An encoder has to sit behind a motor's brake, and the two don't share any screw holes. Design what joins them. The brake's back is 76 across; three M4 screws on a 66 circle pass right through it and can hold your part too. The encoder has a round case of 40 and two ears, 3 thick, for M3 x 6 screws, 24 each side of the axis, on a line square to the direction of one brake screw. An 8 mm shaft turns through the middle. Inside the encoder the hub has only 0.2 of clearance all round, so its position must be adjustable. Loads are negligible. It runs dry, next to a warm brake. Yearly need: 120.

Two hole patterns on one axis need no more than a flat disc. I cut it by laser from 3 mm DC01 sheet and have it zinc-plated.

It is 78 across, which leaves 3.75 of metal outside the brake screws' holes. The middle has a 14 mm hole, 3 clear of the shaft all round.

The thickness suits the encoder's screws. After its 3 mm ears they have 3 left, which would fill six turns of M3 thread and end just level with the brake's back. But such a screw may be 0.24 too long and the sheet about 0.15 too thin, and a tip that stands out 0.39 would press on the brake before the ear is tight. So a 0.5 mm washer goes under each head: five turns are left, enough for a negligible load, and the tips stay clear of the brake. The threads lie at 90 degrees to one of the brake holes, and each 30 from one of the other two.

The brake screws' holes are 4.5. Their quarter millimetre of play round an M4 lets the plate be shifted until the encoder runs free on its hub, before the screws are tightened.

CAD program (FreeCAD, mm):

```python
"""Encoder plate, about the shaft's axis z. Its upper face, at z = 37, lies on the brake's back, and the encoder sits under its lower face, at z = 34."""

import math
import FreeCAD as App
import Part
from FreeCAD import Vector

CLEARANCE = {3: 3.4, 4: 4.5, 5: 5.5, 6: 6.6, 8: 9, 10: 11}
BRAKE_L = 37  # length from the mounting face
BRAKE_PCD = 66  # circle of the three mounting screws
MOTOR_Z = 74
BRAKE_SCREW_R = BRAKE_PCD / 2
ENCODER_PLATE_T = 3
ENCODER_SCREW_R = 24
ENCODER_Z = MOTOR_Z - BRAKE_L - ENCODER_PLATE_T


def polar(radius, angle):
    return radius * math.cos(math.radians(angle)), radius * math.sin(math.radians(angle))


def ring(radius, count, z, first=0):
    return [Vector(*polar(radius, first + 360 * k / count), z) for k in range(count)]


def holes(places, d, depth):
    return [Part.makeCylinder(d / 2, depth, place) for place in places]


BRAKE_SCREWS = ring(BRAKE_SCREW_R, 3, ENCODER_Z)
ENCODER_SCREWS = ring(ENCODER_SCREW_R, 2, ENCODER_Z, 90)

plate = Part.makeCylinder(BRAKE_SCREW_R + 6, ENCODER_PLATE_T, Vector(0, 0, ENCODER_Z))
plate = plate.cut(Part.makeCylinder(7, ENCODER_PLATE_T, Vector(0, 0, ENCODER_Z)))
plate = plate.cut(holes(BRAKE_SCREWS, CLEARANCE[4], ENCODER_PLATE_T))
plate = plate.cut(holes(ENCODER_SCREWS, 3, ENCODER_PLATE_T))

result = plate
Part.show(result)
```
